- The moving half of an arm fold on a cargo drone; it carries the outer arm and motor.
- Datum: x outward from the aircraft's centre, y anticlockwise, on the arm's axis.
- Pivot: upright at (307, -31), between lugs 30.1 mm apart, in two plastic bushes, 10 mm outside, with flanges 15 x 1 mm.
- Outer tube: 35 mm, from x = 312, bonded, with a level 4 x 40 spring pin at x = 371. Leads inside need 30 mm.
- The fixed half fills y above 0 as far as x = 364.
- Lock sleeve: 53.5 mm outside, M45 x 3 over both halves, x = 323 to 364. Its mouth, at x = 318.6 when tight, is 46.8 mm wide and narrows at 20° to the axis; beyond the thread, its bore is 41.75 mm. It squeezes an O-ring at x = 377.
- Fold: 122° clockwise, onto a 5 mm wide face 15 mm from the pin; 1.5 kN.
- Unlocked, the arm hangs on the pivot with 6 N m. Locked, 118 N lifts at x = 770.
- Weather-exposed. 4,000 a year.

Half a thread and a knuckle on a tube socket suit a moulding in PA6-GF30. One slide forms the tube's room and the knuckle's slots; the socket is bored and the bush hole reamed.

The half shell carries its share of thread and a collar for the sleeve's cone. Past the thread it closes to a full ring, 41 mm outside, which passes the sleeve's 41.75 mm bore and leaves a 3 mm wall round the tube. The ring holds the spring pin, and its end face seats the O-ring.

The knuckle is 28 mm high, which with two 1 mm flanges fills the fork. Solid, it would sink and warp, so five slots core it. The ribs between them still carry the unlocked arm.

The stop is a heel that reaches 18.5 mm from the pin, with a 4 mm fillet at its root. The slots stay 4 mm behind its face, so 1.5 kN lands on an unbroken face.

The part in CadQuery (millimetres):

```python
"""Outer hinge."""

import math
import cadquery as cq

DRAFT, CORE_DRAFT, LEAD_IN = 1, 0.6, 0.6
OUTER_D = 35
OUTER_FROM = 312
SOCKET_PLAY = 0.1
PIN_X = 307
PIN_Y = -31
LUG_R = 9
KNUCKLE_H = 28
BUSH_D = 10
FOLD = 122  # a heel on the knuckle lands on the end of the fork's web, before the pod reaches the next arm
STOP_SLANT = 15
HEEL_ROOT_R, HEEL_R, HEEL_T, HEEL_SKIN, HEEL_FILLET = 11, 18.5, 5.5, 4, 4  # the slots leave a skin behind the heel's face
THREAD_D, THREAD_PITCH, THREAD_CREST, THREAD_ROOT = 45, 3, 44.6, 41.3  # M45 x 3
THREAD_FROM, THREAD_TO, FLANK_PLAY = 323, 364, 0.13
SPLIT_GAP, CABLE_BORE = 0.3, 30
SHELL_FROM, RING_TO, RING_D, RING_LEAD_IN = 309, 377, 41, 1.2
DOWEL_X = 371
DOWEL_D = 4
O_RING_CORD, O_RING_SQUEEZE = 2, 0.4  # its friction keeps the sleeve from working loose
SLEEVE_L = 63
SLEEVE_SHOULDER = 3
SLEEVE_HOME = RING_TO + O_RING_CORD + SLEEVE_SHOULDER - SLEEVE_L
SLEEVE_TIGHT = SLEEVE_HOME - O_RING_SQUEEZE
CONE_D, CONE_ANGLE, COLLAR_D = 46.8, 20, 46.4  # the sleeve's flared mouth finds the thread, and at last wedges the collars of both halves onto the tube
COLLAR_FROM, COLLAR_RAMP = 316.5, 1.5


def tan(degrees):
    return math.tan(math.radians(degrees))


def polar(r, degrees, about=(0, 0)):
    return about[0] + r * math.cos(math.radians(degrees)), about[1] + r * math.sin(math.radians(degrees))


def both_sides(half):
    """A right half of an outline, closed by its mirror image."""
    return [*half, *[(-x, y) for x, y in reversed(half)]]


def barrel(d, x0, x1):
    """A cylinder along x."""
    return cq.Workplane("YZ", origin=(x0, 0, 0)).circle(d / 2).extrude(x1 - x0)


def turned(*points):
    """A solid turned about x from (x, radius) points."""
    return cq.Workplane("XY").polyline(points).close().revolve(360, (0, 0, 0), (1, 0, 0))


def half_thread():
    """One side's share of the M45 x 3 thread, right-handed, along x."""
    depth, sunk = (THREAD_CREST - THREAD_ROOT) / 2, 0.2
    crest = THREAD_PITCH / 16 + (THREAD_D - THREAD_CREST) / 2 * tan(30) - FLANK_PLAY
    foot = crest + (depth + sunk) * tan(30)
    path = cq.Wire.makeHelix(THREAD_PITCH, THREAD_PITCH * 200 / 360, THREAD_ROOT / 2)
    ridge = (
        cq.Workplane("XZ")
        .polyline([(THREAD_ROOT / 2 - sunk, -foot), (THREAD_CREST / 2, -crest), (THREAD_CREST / 2, crest), (THREAD_ROOT / 2 - sunk, foot)])
        .close()
        .sweep(path, isFrenet=True)
        .val()
    )
    start = cq.Location((0, 0, 0), (0, 0, 1), 80)
    first = THREAD_FROM + 1.4 + THREAD_PITCH / 2
    turns = int((THREAD_TO - first - 3.2) / THREAD_PITCH) + 1
    places = [cq.Location(cq.Plane((first + k * THREAD_PITCH, 0, 0), (0, 1, 0), (1, 0, 0))) for k in range(turns)]
    return cq.Workplane().newObject([ridge.moved(place * start) for place in places])


def cone_depth(d):
    """How far inside the sleeve's mouth its cone has the diameter d."""
    return (CONE_D - d) / 2 / tan(CONE_ANGLE)


def thread_core(x0, x1, lead_in):
    """The round that both halves are cut from: a plain length, the collar with its cone, and the core of the thread."""
    crest, collar, core = THREAD_CREST / 2, COLLAR_D / 2, THREAD_ROOT / 2
    cone_from, cone_to = (SLEEVE_TIGHT + cone_depth(d) for d in (COLLAR_D, THREAD_CREST))
    return turned(
        (x0, 0), (x0, crest), (COLLAR_FROM, crest), (COLLAR_FROM + COLLAR_RAMP, collar), (cone_from, collar),
        (cone_to, crest), (THREAD_FROM, core), (x1 - lead_in, core), (x1, core - lead_in), (x1, 0),
    )


HEEL_ANGLE = FOLD + STOP_SLANT - 180
KNUCKLE_SLOTS, KNUCKLE_SLOT, KNUCKLE_PITCH = 5, 1.8, 4.6  # the ribs between them carry an unlocked arm


def drafted_end(x0, x1, top=50):
    """All below top between two faces across the arm, which lean inward from the parting."""
    lean = 30 * tan(DRAFT)
    outline = [(x0, 0), (x0 + lean, -30), (x1 - lean, -30), (x1, 0), (x1 - lean, 30), (x0 + lean, 30)]
    return cq.Workplane("XZ", origin=(0, top, 0)).polyline(outline).close().extrude(top + 50)


def knuckle_slots(x1, count=KNUCKLE_SLOTS, height=KNUCKLE_SLOT):
    """They core the knuckle, and are open toward the arm's tip."""
    boss = PIN_X + LUG_R - 1
    skin = [polar(r, HEEL_ANGLE, polar(HEEL_SKIN, HEEL_ANGLE + 90, (PIN_X, PIN_Y))) for r in (LUG_R - 1, HEEL_R + 1)]
    outline = [(x1, 0), (boss - 5, 0), (boss - 5, PIN_Y + 6.5), (boss, PIN_Y + 1.5), *skin, (x1, skin[1][1])]
    blade = both_sides([(height / 2 + (x - boss) * tan(CORE_DRAFT), x) for x in (PIN_X, x1)])
    slots = cq.Workplane()
    for k in range(count):
        z = (k - (count - 1) / 2) * KNUCKLE_PITCH
        slots = slots.union(cq.Workplane("ZX", origin=(0, 0, z)).polyline(blade).close().extrude(-50))
    profile = cq.Workplane("XY", origin=(0, 0, -KNUCKLE_H)).polyline(outline).close().extrude(2 * KNUCKLE_H)
    return slots.intersect(profile).cut(barrel(THREAD_CREST + 0.4, PIN_X, x1))


def outer_hinge_body():
    pin = (PIN_X, PIN_Y)
    root, tip = (polar(r, HEEL_ANGLE, pin) for r in (HEEL_ROOT_R, HEEL_R))
    shell = (
        thread_core(SHELL_FROM, THREAD_TO + 2, LEAD_IN)
        .union(half_thread())
        .intersect(drafted_end(SHELL_FROM + 0.01, THREAD_TO + 10, top=-SPLIT_GAP))
    )
    points = [
        polar(LUG_R - 1, -80, pin), root, tip, polar(HEEL_T, HEEL_ANGLE + 90, tip), (SLEEVE_HOME - 1, PIN_Y + 3), (SLEEVE_HOME - 1, -10),
        (SHELL_FROM + 0.5, -10), (SHELL_FROM + 0.5, -15), polar(LUG_R - 1, 130, pin),
    ]
    outline = (
        cq.Sketch()
        .polygon([*points, points[0]])
        .vertices(cq.selectors.NearestToPointSelector((*root, 0)))
        .fillet(HEEL_FILLET)
    )
    boss_r = LUG_R - 0.5
    boss = cq.Solid.makeCone(boss_r, boss_r - KNUCKLE_H / 2 * tan(DRAFT), KNUCKLE_H / 2, cq.Vector(PIN_X, PIN_Y, 0))
    half_knuckle = cq.Workplane("XY").placeSketch(outline).extrude(KNUCKLE_H / 2, taper=DRAFT).union(boss)
    knuckle = half_knuckle.union(half_knuckle.mirror("XY"))
    return (
        barrel(RING_D, THREAD_TO, RING_TO)
        .faces(">X")
        .edges()
        .chamfer(RING_LEAD_IN)
        .intersect(drafted_end(THREAD_TO + 0.5, RING_TO + 10))
        .union(shell)
        .union(knuckle)
        .cut(knuckle_slots(PIN_X + HEEL_R))
    )


socket_r = (OUTER_D + SOCKET_PLAY) / 2
bore = turned(
    (SHELL_FROM - 5, 0), (SHELL_FROM - 5, CABLE_BORE / 2), (OUTER_FROM, CABLE_BORE / 2), (OUTER_FROM, socket_r),
    (RING_TO - LEAD_IN, socket_r), (RING_TO, socket_r + LEAD_IN), (RING_TO, 0),
)
bush_hole = cq.Workplane("XY", origin=(PIN_X, PIN_Y, -KNUCKLE_H)).circle(BUSH_D / 2).extrude(2 * KNUCKLE_H)
dowel_hole = cq.Workplane("XZ", origin=(DOWEL_X, RING_D, 0)).circle(DOWEL_D / 2).extrude(2 * RING_D)

result = outer_hinge_body().cut(bore).cut(bush_hole).cut(dowel_hole)
```
